- Joins a pivot on the robot's side to the end of a floating grip bar. One shape serves both sides.
- Datum: pivot axis; distances "out" are from the robot's middle plane.
- Pivot pin: shoulder 190 out, with a tongue 8 wide, 10 long and 2.8 high. A 4.2 × 32 mm screw with an 8 mm head enters it from outside.
- The pin bears on the robot's side 184 to 186 out, depending on where it is set.
- Grip tube: ends 200 out, centred 223.5 above the pivot. It is D-shaped, 34 wide, with a 2.5 mm wall.
- Float: ends 200 out, centred 209 above the pivot, an oval of 100 × 60.
- The bar with both arms is fitted as one finished piece: brought in low from the front, then raised onto the pins.
- Room: up to 216 out, half the robot's width of 432.
- Load: 130 N upward pull, half the full robot's 260 N.
- Chlorinated water, sun.
- 40,000 a year.

The pull is modest, but it acts off the arm's line. The pin bears up to 27 mm inboard of the leg, so 130 N bends the leg with up to 3.5 N m. I make the leg an open channel with 2.5 mm walls, 9.3 mm deep at its shallowest, and run three ribs down it. They rise into the pivot's boss in a 12 mm cove, because a sharp root there would take the whole bending moment. I estimate 23 MPa, to be proved by a pull test.

The boss has a slot for the pin's tongue, open toward the bar. The finished handle slides up onto both pins, and the slot's closed end then takes the lift, not the screw. The flats also stop the pin from turning as the screw is driven.

At the top, a spigot enters the tube by 22 mm and an oval cup overlaps the float by 8 mm; both are glued. ASA suits the sun, and the channel's open side lets the core draw out.

The part in CadQuery (millimetres):

```python
"""Handle arm."""

from math import acos, atan2, cos, hypot, pi, radians, sin, tan
import cadquery as cq

DRAFT = 1  # degrees, on faces that show
SLIM = 0.55  # degrees, on ribs, bores and long walls
SEAT = 0.75  # degrees, on the pivot's boss, its bore and the screw's seat
SHUT_OFF = 3  # degrees, in the slot for the pin's tongue
RIB = 1.6
CLEAR_L = 4.6
BOSS_L = 8.6
TONGUE_W, TONGUE_L, TONGUE_H = 8, 10, 2.6  # the pivot pin's tongue: width, length, and how much of its height lies in the slot
ARM_LENGTH, ARM_FACE, ARM_WALL, ARM_BOSS_D = 209, 216, 2.5, 25
ARM_BOSS_END, ARM_SEAT, COLLAR_IN, FLOAT_OUT = 190.2, 212, 192, 200
OVAL_X, HEAD_R = 20, 31.5
HEAD = [(OVAL_X, ARM_LENGTH, HEAD_R), (-OVAL_X, ARM_LENGTH, HEAD_R)]
ARM = [(0, 0, ARM_BOSS_D / 2), (32.6, 171, -8), *HEAD, (-32.6, 171, -8)]
ARM_EDGE = [(176, COLLAR_IN), (95, 204.3), (-13, 204.5)]  # the open side of the leg: height, z
ARM_RIB_FOOT, ARM_RIB_COVE = (5.3, 9.3), 12  # where the side ribs end in the pivot's boss, and the ribs' radius there
GRIP_R, GRIP_Y, GRIP_WALL = 17, ARM_LENGTH + 14.5, 2.5
GRIP = [(0, GRIP_Y, GRIP_R), (GRIP_R - 6, GRIP_Y + 9, 6), (6 - GRIP_R, GRIP_Y + 9, 6)]


def lean(height, angle=SLIM):
    """How far a drafted wall moves in over its height."""
    return abs(height) * tan(radians(angle))


def wrap(circles, grow=0, z=0):
    """The sketch drawn taut, anticlockwise, round circles (x, y, r); a negative r is a hollow bend."""
    pairs = list(zip(circles, circles[1:] + circles[:1]))
    ways = [atan2(v - y, u - x) - acos(round((r - s) / hypot(u - x, v - y), 12)) for (x, y, r), (u, v, s) in pairs]
    on = lambda c, way: (c[0] + (c[2] + grow) * cos(way), c[1] + (c[2] + grow) * sin(way))
    sketch = cq.Workplane("XY", origin=(0, 0, z))
    for k, here in enumerate(circles):
        turn = (ways[k] - ways[k - 1]) % (2 * pi) - 2 * pi * (here[2] < 0)
        start = on(here, ways[k - 1])
        sketch = sketch.lineTo(*start) if k else sketch.moveTo(*start)
        sketch = sketch.threePointArc(on(here, ways[k] - turn / 2), on(here, ways[k]))
    return sketch.close()


def corners(x0, x1, y0, y1, r):
    """The four corner circles of a rounded rectangle, for wrap."""
    return [(x1 - r, y0 + r, r), (x1 - r, y1 - r, r), (x0 + r, y1 - r, r), (x0 + r, y0 + r, r)]


def draw(circles, root, tip, grow=0, draft=SLIM):
    """Extrudes a wrapped sketch from z = root to z = tip; it narrows toward the tip."""
    return wrap(circles, grow, root).extrude(tip - root, taper=draft)


def rib(a, b, root, tip, thick=RIB):
    """A drafted rib from point a to point b."""
    return draw([(*a, thick / 2), (*b, thick / 2)], root, tip)


def boss(d, root, tip, draft=SLIM, at=(0, 0)):
    """A round boss or core pin, d across at its root."""
    small = d / 2 - lean(tip - root, draft)
    return cq.Solid.makeCone(d / 2, small, abs(tip - root), cq.Vector(*at, root), cq.Vector(0, 0, tip - root))


def arm_relief():
    """What lies inboard of the arm's open side."""
    return (
        cq.Workplane("YZ", origin=(-150, 0, 0))
        .moveTo(*ARM_EDGE[0])
        .threePointArc(ARM_EDGE[1], ARM_EDGE[2])
        .lineTo(-80, ARM_EDGE[2][1])
        .lineTo(-80, 100)
        .lineTo(320, 100)
        .lineTo(320, COLLAR_IN)
        .close()
        .extrude(300)
    )


def make_arm():
    """Drawn lying flat about its pivot: y is up, and z runs out from the robot's middle plane.
    An oval cup takes the float, and a spigot the grip tube."""
    inside = ARM_FACE - ARM_WALL
    part = draw(ARM, COLLAR_IN, ARM_FACE, 0.2, DRAFT).edges(">Z").fillet(4.5)
    part = part.union(draw(HEAD, COLLAR_IN, FLOAT_OUT + 2, 1.3, DRAFT))
    for room in (HEAD, [(0, 0, ARM_BOSS_D / 2), (20, 174, 4.5), (-20, 174, 4.5)]):
        pocket = draw(room, COLLAR_IN, inside, 0.2 - ARM_WALL, DRAFT).edges(">Z").fillet(1.5)
        part = part.cut(pocket)
    part = part.cut(draw(HEAD, COLLAR_IN, FLOAT_OUT, -1.15))
    part = part.cut(arm_relief())
    root = inside + 0.5
    part = part.union(rib((0, 10), (0, 177), root, COLLAR_IN, 1.8))
    for s in (1, -1):
        for a, b in (((8.4, 50), (8.4, 134)), ((8.4, 134), (11.5, 147)), ((11.5, 147), (16, 156)), ((16, 156), (21.4, 158)), ((8.4, 50), ARM_RIB_FOOT)):
            part = part.union(rib((s * a[0], a[1]), (s * b[0], b[1]), root, COLLAR_IN + 4, 1.7))
    for at in [(x, y) for x in (8.4, -8.4) for y in (87, 128)]:
        part = part.union(boss(9, root, COLLAR_IN, at=at))
        part = part.cut(boss(5.6, COLLAR_IN, inside, at=at))
    # the three ribs rise into the pivot's boss in a cove
    rib_relief = (
        arm_relief()
        .intersect(cq.Workplane("XY", origin=(0, ARM_RIB_FOOT[1], 0)).box(400, 400, 400, centered=(True, False, False)))
        .faces("<Y")
        .edges(">Z")
        .fillet(ARM_RIB_COVE)
    )
    part = part.cut(rib_relief)

    # the pivot's boss; the pin's tongue slides into its slot from the bar's side, and the lift bears on the slot's end
    part = part.union(boss(ARM_BOSS_D - 1.6, inside + 0.1, ARM_BOSS_END, SEAT))
    part = part.cut(boss(ARM_BOSS_D - 5.4, ARM_BOSS_END, inside, SEAT))
    part = part.union(boss(14.6, root, ARM_SEAT - ARM_WALL, SEAT))
    part = part.union(boss(BOSS_L + 0.4, root, ARM_BOSS_END))
    flank, end = TONGUE_W / 2 + 0.1, -TONGUE_L / 2 - 0.1
    for s in (1, -1):
        part = part.union(rib((s * (flank + 0.9), -8.6), (s * (flank + 0.9), 8.6), root, ARM_BOSS_END, 2.6))
    part = part.union(rib((-flank - 0.9, end - 0.9), (flank + 0.9, end - 0.9), root, ARM_BOSS_END, 2.6))
    part = part.union(rib((0, -9.8), (0, 9.8), root, ARM_BOSS_END, 2.6))
    slot = corners(-flank, flank, end, ARM_BOSS_D, 0.6)
    part = part.cut(draw(slot, ARM_BOSS_END, ARM_BOSS_END + TONGUE_H, lean(TONGUE_H, SHUT_OFF), SHUT_OFF))
    part = part.cut(cq.Workplane("XY", origin=(0, 0, ARM_BOSS_END)).circle(CLEAR_L / 2).extrude(ARM_FACE - ARM_BOSS_END))
    part = part.cut(boss(10, ARM_FACE, ARM_SEAT, 3))

    # the spigot and the ribs that the grip tube and the float stop on
    spigot = draw(GRIP, root, FLOAT_OUT - 22, 0.08 - GRIP_WALL).cut(draw(GRIP, FLOAT_OUT - 22, root, -GRIP_WALL - 1.9))
    spigot_foot = cq.selectors.BoxSelector(
        (-GRIP_R, GRIP_Y - GRIP_R, inside - 0.1), (GRIP_R, GRIP_Y + GRIP_R, inside + 0.1), boundingbox=True
    )
    part = part.union(spigot).edges(spigot_foot).fillet(0.8)  # the cup's wall runs close beside it
    part = part.union(rib((0, ARM_LENGTH - HEAD_R + 2), (0, GRIP_Y - GRIP_R + 3), root, FLOAT_OUT, 1.8))
    for s in (1, -1):
        part = part.union(rib((s * (GRIP_R - 3.5), GRIP_Y), (s * (OVAL_X + 26), GRIP_Y - 1), root, FLOAT_OUT, 1.8))
    return part


result = make_arm()
```
